A toy robot waves its right arm, with an open claw for a hand, as a motor turns it endlessly at about 50 rpm. It goes on a 4 mm pin between two toothed foam discs, 14.5 mm across the roots and 18.5 mm over the teeth, that pinch it 31.7 mm from the robot's middle plane, and it must slip, not tear, when a child catches it. The pin's axis comes as close as 29 mm to a bolt head of 11 mm diameter that sticks out to 40.5 mm from the middle, the arm has to pass that head at every turn, and no part of it may reach further than 80 mm from the middle. It carries no load, ships flat in a kit, and is needed 50,000 times a year.

A flat arm at 31.7 mm would hit the bolt head, which can start as little as 24 mm from the pin's axis. So the arm folds outward by 60 degrees, starting 8.5 mm from the pin. By the time it is 17 mm from the pin's axis, it is already further out than the bolt.

With no load to carry, 0.5 mm printed card is enough. It is die-cut flat, and the child folds it round a 2 mm radius.

The hole is 3.9 mm on a 4 mm pin, which only centres the arm. The foam discs turn it by friction and slip if it is held. A tab runs 10 mm past the hole's centre and gives them card to grip on all sides.

The upper arm is 15.5 mm wide and turns a corner into the forearm, which ends in a 29 mm claw with a gap between its fingers. The claw reaches 72 mm from the middle. Every corner is rounded by 0.8 mm, which suits the die and small hands.

The model, in CadQuery:

```python
"""Right arm. The pin's axis is z, which points away from the robot's middle plane.
z = 0 is the inner face of the card at the pin, 31.7 mm from that plane."""

from math import radians
import cadquery as cq

CARD = 0.5
PRESS = 0.1
PIN_D = 4
CARD_R = 0.8
ARM_W, ARM_TAB, ARM_ELBOW, ARM_HOLE = 15.5, 10, 49, PIN_D - PRESS
CLAW_W, CLAW_FROM, CLAW_TO, CLAW_GAP_FROM = 29, 31.5, 52, 39.5
ARM_FOLD_AT, ARM_FOLD, ARM_FOLD_R = 8.5, 60, 2
ARM_FOLD_L = radians(ARM_FOLD) * (ARM_FOLD_R + CARD / 2)


def arm_outline():
    """The flat arm: the pin's hole at the origin, the upper arm along +u, the claw toward +v."""
    w, middle = ARM_W / 2, ARM_ELBOW - ARM_W / 2
    return [(-ARM_TAB, -w), (ARM_ELBOW, -w), (ARM_ELBOW, CLAW_FROM), (middle + CLAW_W / 2, CLAW_FROM),
            (middle + CLAW_W / 2, CLAW_TO), (ARM_ELBOW, CLAW_TO), (ARM_ELBOW, CLAW_GAP_FROM),
            (middle - w, CLAW_GAP_FROM), (middle - w, CLAW_TO), (middle - CLAW_W / 2, CLAW_TO),
            (middle - CLAW_W / 2, CLAW_FROM), (middle - w, CLAW_FROM), (middle - w, w), (-ARM_TAB, w)]


blank = (
    cq.Workplane("XY")
    .polyline(arm_outline()).close()
    .extrude(CARD)
    .edges("|Z").fillet(CARD_R)
    .cut(cq.Workplane("XY").circle(ARM_HOLE / 2).extrude(CARD))
)
shoulder = blank.intersect(
    cq.Workplane("YZ", origin=(ARM_FOLD_AT, 0, 0)).rect(200, 200).extrude(-100)
)
reach = blank.intersect(
    cq.Workplane("YZ", origin=(ARM_FOLD_AT + ARM_FOLD_L, 0, 0)).rect(200, 200).extrude(100)
)
fold = (
    cq.Workplane("YZ", origin=(ARM_FOLD_AT, 0, 0))
    .center(0, CARD / 2)
    .rect(ARM_W, CARD)
    .revolve(ARM_FOLD, (0, CARD / 2 + ARM_FOLD_R, 0), (-1, CARD / 2 + ARM_FOLD_R, 0))
)
reach = reach.translate((-ARM_FOLD_L, 0, 0)).rotate(
    (ARM_FOLD_AT, 0, CARD + ARM_FOLD_R), (ARM_FOLD_AT, -1, CARD + ARM_FOLD_R), ARM_FOLD
)

result = shoulder.union(fold).union(reach)
```
